- Holds a floor robot's brush roller and its drive, and leads the dirt to the dust bin.
- Datum: roller axis at the robot's middle. x right as seen from below, y forward, z down. Left and right are meant so throughout.
- Roller: 43.4 over its bristles, 140 long, 1,300 rpm, fitted from below. It slides 4.8 to the left to leave its drive.
- Left end: a removable bearing block fills x -73 to -79.5.
- Right end: ball bearing 8 × 16 × 5 on the axis, x 74.7 to 79.7.
- Motor: 27.7 across, 38 long, 9 W, axis at z -38.65, face at x 73.5, body inboard. Two gear pins, 2 mm, 8.7 and 26.4 below it.
- Bin inlet: 60 × 11, centre (-16, -43.4, -27.5), in a foam-faced wall that leans 6°.
- Chassis bosses at z 1.5: (±70.5, 32), (±94.6, -20.5).
- Dust, hair, damp. No setting of gear play.
- 50,000 a year.

Separate parts for tunnel, throat and gearbox would each add a joint that leaks air or shifts a shaft. I mould them as one ABS piece: the bearing's seat, the pin bosses and the motor's holes come from one tool, and the gears mesh without setting.

The tunnel has 2 mm walls and clears the bristles by about half a millimetre, so little air slips past. On the left it runs on to x -85. The 5.5 mm beyond the bearing block is what lets the roller slide 4.8 mm off its drive.

The motor lies over the tunnel, where its body takes no width from the roller. The gear tray hangs on the right end wall, 16.4 mm deep, open outward for a cover. A 15.96 mm seat grips the bearing.

The throat rises from the tunnel's rear into a spout, cut at the wall's 6° and chamfered so that the foam slides over it. The tool pays for this with two slides, one for the throat and one for the tray.

The model, in FreeCAD:

```python
"""Roller housing. z runs down, as in the brief, whose datum lies at (0, 20.5, 78.5) here."""

import FreeCAD as App
import Part
from FreeCAD import Vector
from math import acos, atan2, cos, hypot, pi, radians, sin, tan

SIDES = (-1, 1)
WALL = 2.0
THIN = 1.6
DRAFT = 1.0
BIG, SMALL = 2.9, 2.2  # the two sizes of thread-forming screw
PILOT = {BIG: 2.3, SMALL: 1.75}
CLEAR = {BIG: 3.3, SMALL: 2.6}
BOSS = {BIG: 6.0, SMALL: 4.6}
BELLY = 91
FLOOR = BELLY - WALL  # the underside's inner face round the roller
WHEEL_STAGES = [(0.5, 12, 26), (0.5, 14, 36), (0.6, 12, 42), (0.7, 13, 38)]  # module, pinion, wheel
GEAR_LENGTH = 9
PIN = (2, 14)
PIN_TIGHT = PIN[0] - 0.02
ROLLER_Y = 20.5
ROLLER_Z = 78.5
TUNNEL_X, TUNNEL_R, HOUSING_PART = (-85, 73.5), 22, 80
HOUSING_SCREWS = [(s * x, y) for x, y in ((70.5, 52.5), (94.6, 0)) for s in SIDES]
ROLLER_PINION, ROLLER_IDLER, ROLLER_WHEEL, TRAY_DEPTH = 12, 17, 22, 16.4
TRAY_SCREWS = [(x, s * y) for x, y in ((11, 10.5), (40.5, 11.6)) for s in SIDES]
PORT = (60, 11)
THROAT_X = -16
THROAT_Z = 51
GASKET_T, GASKET_SQUEEZE, PORT_SLOPE = 3, 0.8, 6  # the spout's end slopes, so that it meets its gasket only as the bin seats
BIN_Y = (-91, -20.5)
BIN_Z = (28.4, 72.6)
MOTOR_HOLES = {"wheel": 8.5, "side": 8, "roller": 8}  # each side of the shaft of an RK-370, an RF-310 and an RS-385
MOTOR_THREADS = {"wheel": (3, 0.5), "side": (2, 0.4), "roller": (2.5, 0.45)}  # their screws have a locking patch


def shafts(stages):
    """Where the shafts of a gear train stand, in a row from the motor."""
    at = [0]
    for module, pinion, wheel in stages:
        at.append(at[-1] + module * (pinion + wheel) / 2)
    return at


ROLLER_STAGES = [(WHEEL_STAGES[2][0], ROLLER_PINION, ROLLER_IDLER), (WHEEL_STAGES[2][0], ROLLER_IDLER, WHEEL_STAGES[2][2]),
                 (WHEEL_STAGES[3][0], WHEEL_STAGES[3][1], ROLLER_WHEEL)]  # the third wheel gear serves here too
ROLLER_SHAFTS = shafts(ROLLER_STAGES)
TRAY = App.Placement(Vector(TUNNEL_X[1], ROLLER_Y, ROLLER_Z - ROLLER_SHAFTS[-1]), App.Rotation(Vector(1, 0, 1), 180))


def outline(corners, grow=0.0):
    """A wire through corners (x, y, radius), its sides moved outward by grow."""
    points = [Vector(c[0], c[1], 0) for c in corners]
    radii = [c[2] if len(c) > 2 else 0 for c in corners]
    if sum(a.cross(b).z for a, b in zip(points, points[1:] + points[:1])) < 0:
        points, radii = points[::-1], radii[::-1]
    ends = []
    for k, (p, r) in enumerate(zip(points, radii)):
        a, b = (p - points[k - 1]).normalize(), (points[(k + 1) % len(points)] - p).normalize()
        turn = atan2(a.cross(b).z, a.dot(b))
        out = Vector(a.y + b.y, -a.x - b.x, 0).normalize()
        p = p + out * (grow / cos(turn / 2))
        way = 1 if turn > 0 else -1
        r = max(r + way * grow, 0) if r else 0
        reach = r * abs(tan(turn / 2))
        ends.append((p - a * reach, p - out * (way * r * (1 / cos(turn / 2) - 1)), p + b * reach, r))
    edges = []
    for k, (start, middle, end, r) in enumerate(ends):
        edges.append(Part.LineSegment(ends[k - 1][2], start).toShape())
        if r:
            edges.append(Part.Arc(start, middle, end).toShape())
    return Part.Wire(edges)


def rect(x0, x1, y0, y1, r=0.0):
    return [(x0, y0, r), (x1, y0, r), (x1, y1, r), (x0, y1, r)]


def oblong(size, r=0.0, at=(0, 0)):
    return rect(at[0] - size[0] / 2, at[0] + size[0] / 2, at[1] - size[1] / 2, at[1] + size[1] / 2, r)


def hull(circles, grow=0.0):
    """The wire of a band round the circles (x, y, radius)."""
    circles = [(x, y, r + grow) for x, y, r in circles]
    touched = [max(circles, key=lambda c: c[0] * cos(radians(a + 0.3)) + c[1] * sin(radians(a + 0.3)) + c[2])
               for a in range(360)]
    ring = [c for k, c in enumerate(touched) if c != touched[k - 1]]
    pairs = list(zip(ring, ring[1:] + ring[:1]))
    normals = [atan2(b[1] - a[1], b[0] - a[0]) - acos((a[2] - b[2]) / hypot(b[0] - a[0], b[1] - a[1])) for a, b in pairs]

    def on(c, angle):
        return Vector(c[0] + c[2] * cos(angle), c[1] + c[2] * sin(angle), 0)

    edges = []
    for k, (a, b) in enumerate(pairs):
        start, end = normals[k - 1], normals[k]
        middle = start + (end - start) % (2 * pi) / 2
        edges.append(Part.Arc(on(a, start), on(a, middle), on(a, end)).toShape())
        edges.append(Part.LineSegment(on(a, end), on(b, end)).toShape())
    return Part.Wire(edges)


def prism(draw, points, z0, z1, draft=DRAFT, grow=0.0):
    """The outline or hull of the points at z0, drawn to z1; it narrows on the way, or widens if the draft is negative."""
    start = draw(points, grow).translated(Vector(0, 0, z0))
    if not draft:
        return Part.Face(start).extrude(Vector(0, 0, z1 - z0))
    end = draw(points, grow - abs(z1 - z0) * tan(radians(draft))).translated(Vector(0, 0, z1))
    return Part.makeLoft([start, end], True, True)


def post(at, d, z0, z1, draft=DRAFT):
    """A round post or hole, d across at z0."""
    length = abs(z1 - z0)
    base = Vector(at[0], at[1], min(z0, z1))
    if not draft:
        return Part.makeCylinder(d / 2, length, base)
    r0, r1 = d / 2, d / 2 - length * tan(radians(draft))
    if z1 < z0:
        r0, r1 = r1, r0
    return Part.makeCone(r0, r1, length, base)


def pilot(at, screw, mouth, end):
    return post(at, PILOT[screw] + 0.1, mouth, end, 0.5)


def seat(at, d, mouth, end, lead=0.4):
    """A plain bore with a lead-in chamfer at its mouth."""
    inward = lead if end > mouth else -lead
    return post(at, d + 2 * lead, mouth, mouth + inward, 45).fuse(post(at, d, mouth + inward, end, 0))


def along_x(corners, x0, x1, draft=0, grow=0.0):
    """An outline drawn in (y, z), from x0 to x1."""
    return prism(outline, corners, x0, x1, draft, grow).rotated(Vector(0, 0, 0), Vector(1, 1, 1), 120)


def along_y(corners, y0, y1, draft=0, grow=0.0):
    """An outline drawn in (x, z), from y0 to y1."""
    return prism(outline, corners, -y0, -y1, draft, grow).rotated(Vector(0, 0, 0), Vector(1, 0, 0), 90)


LOW = 3.5


def gear_tray(circles, floor, depth, screws):
    """The walls and screw bosses of a gearbox, from its floor at z = 0."""
    tray = prism(hull, circles, 0, floor + depth, 0.6, 0.15)
    tray = tray.cut(prism(hull, circles, floor + depth, floor, 0.6, -THIN))
    # each boss has its seam inside the wall, so that its open side is one face
    bosses = [post(at, BOSS[SMALL] - 0.3, floor + depth, floor, -0.6)
              .rotated(Vector(at[0], at[1], 0), Vector(0, 0, 1), 90 if at[1] > 0 else -90) for at in screws]
    tray = tray.multiFuse(bosses).removeSplitter()
    return tray.cut([pilot(at, SMALL, floor + depth, floor + depth - 8) for at in screws])


def motor_holes(kind, boss_d, z0, z1):
    return [post((0, 0), boss_d + 0.15, z0, z1, 0),
            *[post((0, s * MOTOR_HOLES[kind]), MOTOR_THREADS[kind][0] + 0.3, z0, z1, 0) for s in SIDES]]


TRAY_FLOOR = WALL
TRAY_HULL = [(0, 0, 7), (0, -8, 4.6), (11, -10.5, 2.7), (ROLLER_SHAFTS[2], 0, 15.6), (40.5, -11.6, 2.7),
             (ROLLER_SHAFTS[3], 0, 10.3), (40.5, 11.6, 2.7), (11, 10.5, 2.7), (0, 8, 4.6)]
TRAY_BEARING_Z = 1.2
TRAY_GEAR_Z = 6.7
TRAY_PIN_Z = 2.4
TUNNEL_TOP = ROLLER_Z - TUNNEL_R - 0.2


def tunnel_section():
    y0, y1 = ROLLER_Y - TUNNEL_R, ROLLER_Y + TUNNEL_R
    return [(y0 - 0.4, FLOOR + 5), (y0 + 0.15, TUNNEL_TOP, TUNNEL_R - 0.3), (y1 - 0.15, TUNNEL_TOP, TUNNEL_R - 0.3),
            (y1 + 0.4, FLOOR + 5)]


def throat():
    return oblong(PORT, 2, (THROAT_X, THROAT_Z))


BIN_FRONT = App.Placement(Vector(THROAT_X, BIN_Y[1] - (THROAT_Z - BIN_Z[0]) * tan(radians(PORT_SLOPE)), THROAT_Z),
                          App.Rotation(Vector(1, 0, 0), PORT_SLOPE - 90))


def port_end(tube, gasket_seat):
    """A tube cut off where it sinks into its gasket."""
    keep = Part.makeBox(100, 100, 50, Vector(-50, -50, GASKET_T - GASKET_SQUEEZE))
    return tube.common(keep.transformed(gasket_seat.toMatrix()))


def port_chamfer(body, gasket_seat):
    """Both edges of the tube's end chamfered so that the foam slides under them."""
    normal = gasket_seat.Rotation.multVec(Vector(0, 0, 1))
    end = min(body.Faces, key=lambda f: f.CenterOfMass.dot(normal))
    return body.makeChamfer(0.5, end.Edges)


def snout_bore(end):
    return along_y(throat(), BIN_Y[1] - 3, end, 0.5, -0.1)


def make_roller_housing():
    (x0, x1), y0 = TUNNEL_X, ROLLER_Y - TUNNEL_R
    roof, left, right = THROAT_Z - PORT[1] / 2, THROAT_X - PORT[0] / 2, THROAT_X + PORT[0] / 2
    corners = [(left, y0 + 0.1), (right, y0 + 0.1), (right, y0 + 15, 2), (left, y0 + 15, 2)]
    pin_bosses = [(ROLLER_SHAFTS[1], TRAY_GEAR_Z + GEAR_LENGTH - LOW - 0.2), (ROLLER_SHAFTS[2], TRAY_GEAR_Z - 0.2)]
    snout = port_end(along_y(throat(), y0 - 0.5, BIN_Y[1] - 3, 0.5, 1.8), BIN_FRONT)

    room = along_x(tunnel_section(), x0 - 1, x1 + 1)
    room = room.common(prism(outline, rect(x0, x1, y0 - 10, y0 + 60), FLOOR + 1, TUNNEL_TOP - 1, 0.5))
    room = room.fuse(prism(outline, corners, ROLLER_Z - 4, roof, 0.5)).removeSplitter()

    tray = gear_tray(TRAY_HULL, TRAY_FLOOR, TRAY_DEPTH - TRAY_FLOOR, TRAY_SCREWS)
    tray = tray.multiFuse([
        post((ROLLER_SHAFTS[3], 0), 19.4, TRAY_FLOOR, TRAY_BEARING_Z + 5),
        *[post((x, 0), 4.6, top, TRAY_FLOOR, -0.5) for x, top in pin_bosses],
        prism(outline, rect(ROLLER_SHAFTS[2], ROLLER_SHAFTS[3] - 8.6, -2.1, 2.1), TRAY_FLOOR, TRAY_BEARING_Z + 4.8),
    ]).removeSplitter()

    bores = [seat((ROLLER_SHAFTS[3], 0), 15.96, TRAY_BEARING_Z + 5, TRAY_BEARING_Z),
             post((ROLLER_SHAFTS[3], 0), 13, TRAY_BEARING_Z, -1, 0), *motor_holes("roller", 10, 0, TRAY_FLOOR),
             *[seat((x, 0), PIN_TIGHT, top, TRAY_PIN_Z, 0.3) for x, top in pin_bosses]]
    bores = bores[0].multiFuse(bores[1:])

    housing = along_x(tunnel_section(), x0 - 3, x1 + 3, 0, WALL)
    plan = rect(x0 - WALL, x1 + WALL - 0.2, y0 - 10, y0 + 60)
    housing = housing.common(prism(outline, plan, HOUSING_PART, TUNNEL_TOP - 3, 0.5))
    rim = max(housing.Faces, key=lambda f: f.CenterOfMass.z)
    rim = [(v.X, v.Y) for v in rim.OuterWire.OrderedVertexes]
    housing = housing.fuse(prism(outline, rim, HOUSING_PART, FLOOR))
    housing = housing.fuse(prism(outline, corners, ROLLER_Z - 4, roof - WALL, 0.5, WALL))
    housing = housing.fuse(snout)
    housing = housing.multiFuse([
        prism(hull, [(x, y, 3.2 if y > ROLLER_Y else 2.85),
                     (x if y > ROLLER_Y else x * 0.77, y - 7.5 * (y > ROLLER_Y), 2.9)],
              HOUSING_PART, HOUSING_PART - WALL)
        for x, y in HOUSING_SCREWS])
    housing = housing.fuse(tray.transformed(TRAY.toMatrix())).removeSplitter()
    housing = housing.cut(room)
    housing = housing.cut(snout_bore(y0 + 3))
    housing = housing.cut(bores.transformed(TRAY.toMatrix()))
    housing = housing.cut([post(at, CLEAR[BIG], HOUSING_PART, HOUSING_PART - 3, 0) for at in HOUSING_SCREWS])
    return port_chamfer(housing.removeSplitter().Solids[0], BIN_FRONT)


result = make_roller_housing()
Part.show(result)
```
